The steel handle of a small clamp ends in a flat tang that needs a comfortable cover for the hand. The tang is 15 mm wide and 6 mm thick with a full round end, and it is straight for 37.4 mm back from its tip; below that it widens. A hand pushes and pulls across it with up to 100 N, a couple of hundred times a shift, often with oily fingers. The cover must go on by hand pressure at the end of assembly and then stay on. With the clamp open, a bolt end comes within 30 mm of the tang's centreline on its narrow side, and 18 mm of finger room has to remain there. We use 50,000 a year.

A soft sleeve that stretches onto the tang needs no glue or screw. It is injection moulded in TPE, in a two-part mould with a slide for the pocket.

The pocket measures 14.6 × 5.6 mm, so the tang stretches it by 0.2 mm on every side. Beyond the mouth it is parallel, to grip all along, and it ends in a round like the tang's. Over the first 2 mm the mouth flares to 15.6 × 6.6 mm, larger than the tang, to lead it in.

Outside, the grip is 17.4 × 9 mm with 2.7 mm edge radii. Its half width of 8.7 mm leaves 21 mm to the bolt end. Beyond the mouth the walls are 1.4 mm at the narrow sides and 1.7 mm on the flats, close enough to fill evenly. Total length is 39 mm, including a small blended pip at the tip. It covers 37 mm of the tang, so the mouth stops just short of where the tang widens.

CAD program (CadQuery, mm):

```python
"""Grip. The origin is in the middle of the mouth, 37 mm back from the tang's tip, and Z points to the tip.

HANDLE_L and GRIP_FROM are the tang's tip and the mouth, counted from the pivot at the handle's far end.
T is half the tang's thickness.
"""

import cadquery as cq

T = 3
HANDLE_W, HANDLE_L = 15, 96
GRIP_FROM, GRIP_W, GRIP_T, GRIP_R = 59, 17.4, 9, 2.7
GRIP_PINCH, POCKET_R = 0.2, 0.5  # the pocket is stretched so much a side
MOUTH_FLARE, MOUTH_L = 0.5, 2  # leads the tang in
PIP_R, PIP_H, PIP_BLEND = 3, 0.8, 3  # the drop at the tip
GRIP_STRAIGHT = HANDLE_L - HANDLE_W / 2 - GRIP_FROM
GRIP_L = GRIP_STRAIGHT + GRIP_W / 2 + PIP_H


def half_slot(width, thickness, radius):
    return (
        cq.Workplane("XZ")
        .slot2D(2 * GRIP_STRAIGHT + width, width, 90)
        .extrude(thickness / 2, both=True)
        .edges("not |Y")
        .fillet(radius)
        .copyWorkplane(cq.Workplane("XY"))
        .split(keepTop=True)
    )


def mouth_section(flare):
    return (
        cq.Sketch()
        .rect(HANDLE_W + 2 * (flare - GRIP_PINCH), 2 * (T + flare - GRIP_PINCH))
        .vertices()
        .fillet(POCKET_R + 2 * flare)
    )


def grip_pocket():
    mouth = (
        cq.Workplane("XY")
        .placeSketch(
            mouth_section(MOUTH_FLARE),
            mouth_section(0).moved(cq.Location(cq.Vector(0, 0, MOUTH_L))),
        )
        .loft()
    )
    return half_slot(HANDLE_W - 2 * GRIP_PINCH, 2 * (T - GRIP_PINCH), POCKET_R).union(mouth)


pip = cq.Workplane("XY", origin=(0, 0, GRIP_L - PIP_R)).sphere(PIP_R)

# the seam between the pip and the rounded tip
tip = GRIP_L - PIP_H
pip_seam = cq.selectors.BoxSelector(
    (-PIP_R, -PIP_R, tip - 0.7), (PIP_R, PIP_R, tip + 0.3), boundingbox=True
)

result = (
    half_slot(GRIP_W, GRIP_T, GRIP_R)
    .union(pip)
    .edges(pip_seam)
    .fillet(PIP_BLEND)
    .cut(grip_pocket())
)
```
